A table slides along a bed under a fixed cover. At each end something has to close the cover, carry it, and stop the table if it overruns.

Take the rail-seat plane as height 0 and the bed's centreline as x 0. The bed's end has M3 screw ports at x ±42.5, height 18. The cover is 112 wide, its skirts start at height 24, its top is at 37, and it has M3 ports at x ±52, height 33. The table's underside passes at 41, and the deck's top lies at 10. At the front only 7 mm are free beyond the bed's end.

A 15 mm buffer strikes at x 0, height 20, with up to 1.3 kN. The stop must not yield. We build 300 machines a year, so 600 pieces.

The blow decides the thickness. I treat the plate as a beam between the two lower screws, 85 mm apart: 1,300 x 85 / 4 = 27.6 N m. At 26.5 mm high and 6 mm thick the section modulus is 159 mm³ and the stress 174 MPa, under the 276 MPa yield of 6061-T6. A 4 mm plate would reach 390 MPa and bend. Six millimetres also fit the 7 mm at the front.

The outline follows the cover's width and top, and stops 0.5 mm above the deck. Four M3 heads sit in counterbores 3 mm deep. The lower pair takes most of the blow, about 0.55 kN each, as it lies almost level with the buffer; the upper pair mainly carries the cover. The plate is milled flat and anodised, and the same piece fits both ends.

CAD program (CadQuery, mm):

```python
"""Y end plate. Carries the cover, and stops the saddle's buffer.

Drawn lying flat: y is the height above the rail seats, and the face at z = 0 lies against the bed's end.
"""

import cadquery as cq

BOTH = (-1, 1)
CLEARANCE = {2: 2.4, 3: 3.4, 4: 4.5, 5: 5.5, 6: 6.6, 8: 9}
COUNTERBORE = {2: 4.4, 3: 6.5, 4: 8, 5: 10, 6: 11}
DECK_T = 3
DECK_Z = 125
DECK_PLAY = 0.5
Y_SEAT = 118
BED_PORT = (42.5, 18)
Y_END_T = 6
Y_COVER_V = 56
Y_COVER_TOP = 37
Y_COVER_PORT = (52, 33)

bottom = DECK_Z + DECK_T + DECK_PLAY - Y_SEAT

plate = (
    cq.Workplane("XY")
    .center(0, (bottom + Y_COVER_TOP) / 2)
    .rect(2 * Y_COVER_V, Y_COVER_TOP - bottom)
    .extrude(Y_END_T)
    .edges("|Z")
    .fillet(1.5)
    .faces(">Z")
    .workplane(origin=(0, 0, Y_END_T))
    .pushPoints([(s * v, w) for s in BOTH for v, w in (BED_PORT, Y_COVER_PORT)])
    .cboreHole(CLEARANCE[3], COUNTERBORE[3], Y_END_T - 3)
)

result = plate
```
